The front rubber blade of a scrubber's squeegee must be held evenly against its beam and changed when worn. The beam's front wall is hollow in plan, with a radius of 1,550 mm, and reaches from 36 to 66 mm above the floor. The blade is 3 mm thick, 604 mm long along the wall and 63 mm high, and stands on the floor. Four M5 threads in the wall, at 49 mm height and 105 and 235 mm either side of the middle, are free for whatever clamps it. It works in dirty water and cleaner. 3,000 robots a year need one each.

Four screw heads alone would pinch the rubber at four points and let it ripple between them. A metal strip in front of it spreads the clamping along the blade. I take stainless 304, which needs no coating to be scratched off at each blade change.

The strip is laser-cut, 1.5 mm thick and 22 mm high, and rolled to the beam's curve less the 3 mm of rubber, so it lies flat before the screws are tightened. It spans 38 to 60 mm above the floor, inside the height of the wall behind it. Below that the blade is free to bend.

At 580 mm it ends 12 mm short of the blade at each side. The four holes are 5.5 mm for the M5 screws.

The part in CadQuery (millimetres):

```python
"""Front strap."""

import math
import cadquery as cq

BEAM_FRONT = (402, 1550)
BLADE_T = 3
STRAP_T = 1.5
STRAP_H = 22
STRAP_Z = 49
STRAP = 580
FRONT_HOLES = (-235, -105, 105, 235)

y, radius = BEAM_FRONT
near = radius - BLADE_T
far = radius - BLADE_T - STRAP_T
z0 = STRAP_Z - STRAP_H / 2


def on_arc(r, along):
    """A point at radius r about the centre of the beam's arc; along is measured on the beam wall."""
    angle = along / radius
    return r * math.sin(angle), r * math.cos(angle)


band = (
    cq.Workplane("XY", origin=(0, y - radius, z0))
    .moveTo(*on_arc(near, -STRAP / 2))
    .threePointArc((0, near), on_arc(near, STRAP / 2))
    .lineTo(*on_arc(far, STRAP / 2))
    .threePointArc((0, far), on_arc(far, -STRAP / 2))
    .close()
    .extrude(STRAP_H)
)

for along in FRONT_HOLES:
    wx, wy = on_arc(1, along)
    plane = cq.Plane(origin=(0, y - radius, STRAP_Z), xDir=(wy, -wx, 0), normal=(wx, wy, 0))
    band = band.cut(cq.Workplane(plane).workplane(offset=radius - 10).circle(5.5 / 2).extrude(20))

result = band
```
